At the rear end of a hollow motor shaft several things must be carried by one small part. Distances are forward (-) or back (+) from the shaft's end face; the shaft is 13.5 mm across there, with a bore of 11.5.

- A brake spring, 15 x 20 mm, pushes back on the part at -3.5 with 35 N and must stay centred.
- An encoder disc, 22 mm bore and 0.8 thick, sits at 0 and must run true. Its read head begins 14 mm from the axis and reaches back to -1.
- A bearing of 10 x 19 x 5 sits from +1 to +6, outer ring in this part. A tube of 11 mm passes through the middle and ends its full width before the bearing.
- The shaft has a 1.3 mm cross hole at -1.8 for locking.

It spins at 1,500 rpm and must come off for repair. 180 a year.

Disc, bearing and shaft must share one axis, so I turn the hub from 6061-T6 bar, with all three seats on one small part.

An inner lip stops on the shaft's end face and sets the hub's position; its 11.9 mm hole clears the tube. The spring pushes the hub off the shaft, so a cone-pointed M2 screw in the rim enters the cross hole and holds it. Once the encoder carrier behind it is off, undoing this one screw frees the hub.

The front face takes the spring, and a skirt 1.5 mm deep with a 20.4 mm bore centres it. The rim is 24 mm across, 2 mm inside the read head. At 0 it leaves a 1 mm ledge on which the disc is bonded, round a 22 mm collar. The collar's inside, 18.98 mm, grips the bearing's outer ring, and a shallow relief keeps its inner ring free.

The part in OpenSCAD (millimetres):

```openscad
// Small encoder hub. The shaft's end face, the brief's 0, lies at z = 74, and back is +z.

$fn = 96;
eps = 0.3;

shaft_bore_r = 5.75;
shaft_end_z = 74;
star_seat_r = 6.75;
star_z = 65;
star_t = 1.5;
thrust_t = 0.8;
lining = [15, 20, 0.5];
shim_t = 0;
// unshimmed, the star slips at 0.14 to 0.27 Nm; weight and payload ask 0.08, the gear allows 0.38
star_spring_outside = 20;
star_spring_fitted = 2.7;
hub_r = 11;
set_m = 2;
tube_bearing = [10, 19, 5];  // 6800
tube_bearing_z = 75;

set_angle = 180;
n7 = 0.01;
edge = 0.3;  // chamfer

// Where a ball bearing's inner ring ends.
function race_r(bearing) = (bearing[0] + 0.32 * (bearing[1] - bearing[0])) / 2;

spring_z = star_z + star_t + lining[2] + thrust_t;
face = spring_z + star_spring_fitted + shim_t;
seat = tube_bearing[1] / 2 - n7;
top = tube_bearing_z + tube_bearing[2];
lip = shaft_bore_r + 0.2;
relief = race_r(tube_bearing) + 0.8;
skirt = star_spring_outside / 2 + 0.2;
rim = star_spring_outside / 2 + 2;
hem = face - shim_t - 1.5;

module hub_thread() {
    depth = rim - star_seat_r + 0.3;
    rotate([0, 0, set_angle])
        translate([rim - depth, 0, shaft_end_z - set_m / 2 - 0.8])
            rotate([0, 90, 0])
                cylinder(d = set_m, h = depth + eps);
}

difference() {
    rotate_extrude()
        polygon([
            [star_seat_r, face + edge], [star_seat_r + edge, face],
            [skirt, face],
            [skirt, hem + edge], [skirt + edge, hem],
            [rim - edge, hem], [rim, hem + edge],
            [rim, shaft_end_z],
            [hub_r, shaft_end_z],
            [hub_r, top - edge], [hub_r - edge, top],
            [seat + edge, top], [seat, top - edge],
            [seat, tube_bearing_z],
            [relief, tube_bearing_z],
            [relief, tube_bearing_z - 0.2],
            [lip, tube_bearing_z - 0.2],
            [lip, shaft_end_z],
            [star_seat_r, shaft_end_z]
        ]);
    hub_thread();
}
```
